One rotating part must carry a pipette's dial motion to its adjusting screw, its counter and its click. Heights count from the part's lower thrust face: the screw's hexagonal head (10 mm across flats, 6.5 high) moves from −3.5 to +17.1 on the axis with a Ø3 rod through it, a ten-tooth gear of module 0.4 and profile shift +0.3 stands at 10 mm centres from −0.3 to +4.5, and a pawl at +5.5 to +8.5, 7 to 9 mm from the axis, presses with 2.1 N and must click 20 times a turn. Bearings are a Ø13.9 ring up to +1.8 and a Ø10.25 hole from +19.5 to +21.3, and the dial is pushed on above by hand, with an 8.5 × 4.15 slot from +21.5 to +26.2. Torque is up to 40 N mm, and 20,000 are needed yearly.

Gear, click wheel, bearings and coupling all share one axis, so they are moulded as one piece in POM, which runs dry.

The gear has 40 teeth, 3 mm wide, with a shift of −0.3 to match the small gear's +0.3. Above it is a star wheel with 20 notches and rounded points. There is no land between notches, so the pawl slides into one unless the dial is left almost on a point, where friction can hold it.

The hexagon is moulded undersize with 0.52° of taper, then broached parallel to 10.04 mm over 17.4 mm. Left tapered, it would narrow by 0.16 mm a side and jam the head.

The foot is Ø13.8 and the upper journal Ø10.04. Two prongs, 4 mm wide with 0.4 mm barbs, pass through the dial's slot, drive it and snap over it. The gate sits in a recess, so its stub cannot touch the thrust face.

CAD program (build123d, mm):

```python
"""Drive sleeve."""

from math import acos, cos, degrees, radians, sin, tan
from build123d import *

DRAFT = 0.6
PITCH = 1.25
PER_TURN = 100
LEAST, SETTING, MOST, SPARE = 200, 1000, 1250, 40  # the stops lie SPARE beyond the range, for tolerances and calibration
RISE, FALL = (MOST + SPARE - SETTING) / PER_TURN * PITCH, (SETTING - LEAST + SPARE) / PER_TURN * PITCH
ROOM_TAPER = 0.52
WELL_Z = 201.8
FLOOR_Z = 200
ROD_D = 3
HIGH_SHELF_Z = 170.5
NUT_H = 6.5
HEAD_AF = 10
HEAD_H = 6.5
HEAD_PLAY = 0.04
NUT_TOP_Z = HIGH_SHELF_Z + NUT_H
FOOT_Z, FOOT_D, GEAR_Z, JOURNAL_Z, PRONG_Z, PRONG_SPAN, PRONG_W, GATE_AT = 180.5, 13.8, 182.5, FLOOR_Z - 0.3, 206.9, 8.4, 4, (0, 5.6)
SOCKET_L = NUT_TOP_Z + FALL + RISE + HEAD_H + 0.3 - FOOT_Z
MODULE = 0.4
DRIVE_TEETH = 40
RING_MODULE = 0.5
SHIFT = 0.3
BACKLASH = {MODULE: 0.06, RING_MODULE: 0.14}
DRIVE_FACE = 3
CLICK_H = 3
CLICKS, CLICK_R, CLICK_ROOT_R, CLICK_NOSE_R = 20, 8.3, 7.1, 0.3


def polar(radius, angle):
    return Vector(radius * cos(radians(angle)), radius * sin(radians(angle)))


def section(*points):
    """Half section of a round piece, from (radius, height) points."""
    return Face(Wire.make_polygon([(r, 0, z) for r, z in points]))


def gear(z, module, teeth, shift, addendum=1):
    """Involute outline at a height, with a tooth on +x."""
    pitch = module * teeth / 2
    base, tip, root = pitch * cos(radians(20)), pitch + module * (addendum + shift), pitch + module * (shift - 1.25)
    involute = lambda r: degrees(tan(acos(base / r)) - acos(base / r))
    half = lambda r: 90 / teeth + degrees((module * shift * tan(radians(20)) - BACKLASH[module] / 4) / pitch) + involute(pitch) - involute(max(r, base))
    flank = [max(base, root), (max(base, root) + tip) / 2, tip]
    edges = []
    for at in (k * 360 / teeth for k in range(teeth)):
        for side in (-1, 1):
            edges.append(Edge.make_three_point_arc(*(polar(r, at + side * half(r)) for r in flank)))
            if root < base:
                edges.append(Edge.make_line(polar(root, at + side * half(base)), polar(base, at + side * half(base))))
        edges.append(Edge.make_line(polar(tip, at - half(tip)), polar(tip, at + half(tip))))
        edges.append(Edge.make_line(polar(root, at + half(root)), polar(root, at + 360 / teeth - half(root))))
    return Face(Wire(edges)).moved(Pos(0, 0, z))


def peg(at, z0, z1, d, taper=DRAFT):
    """A drafted pin or core pin of diameter d at z0, narrowing toward z1."""
    return Pos(*tuple(at)[:2]) * Solid.revolve(section((0, z0), (d / 2, z0), (d / 2 - abs(z1 - z0) * tan(radians(taper)), z1), (0, z1)), 360, Axis.Z)


broached = True

teeth, journal, floor, barb, x = GEAR_Z - FOOT_Z, JOURNAL_Z - FOOT_Z, WELL_Z + 0.2 - FOOT_Z, PRONG_Z - FOOT_Z, PRONG_SPAN / 2
with BuildPart() as sleeve:
    extrude(gear(teeth, MODULE, DRIVE_TEETH, -SHIFT), DRIVE_FACE)
    with BuildSketch(Plane.XY.offset(teeth + DRIVE_FACE)) as star:
        Polygon(*(polar(CLICK_R if k % 2 else CLICK_ROOT_R, k * 180 / CLICKS) for k in range(2 * CLICKS)), align=None)
        fillet(star.vertices().sort_by_distance((0, 0, 0))[CLICKS:], CLICK_NOSE_R)
    extrude(amount=CLICK_H + 0.8)
    revolve(section((0, 0), (FOOT_D / 2, 0), (FOOT_D / 2, teeth + DRIVE_FACE), (6.75, journal), (5.02, journal), (4.98, floor), (0, floor)))
    with BuildSketch(Plane.XZ):
        Polygon((x - 1.1, floor), (x, floor), (x, barb), (x + 0.4, barb), (x + 0.4, barb + 0.3), (x - 0.2, barb + 1.6), (x - 1, barb + 1.6), align=None)
        mirror(about=Plane.YZ)
    extrude(amount=PRONG_W / 2, both=True)
    with BuildSketch():
        RegularPolygon(HEAD_AF / 2 - 0.05, 6, major_radius=False)
    extrude(amount=SOCKET_L + 0.5, taper=ROOM_TAPER, mode=Mode.SUBTRACT)
    if broached:
        with BuildSketch():
            RegularPolygon((HEAD_AF + HEAD_PLAY) / 2, 6, major_radius=False)
        extrude(amount=SOCKET_L, mode=Mode.SUBTRACT)
    add([peg((0, 0), 0, floor, ROD_D + 0.5, 0), peg(GATE_AT, 0, 0.3, 1.9, 20)], mode=Mode.SUBTRACT)  # for the rod, and a recess for the gate's stub

result = sleeve.part
```
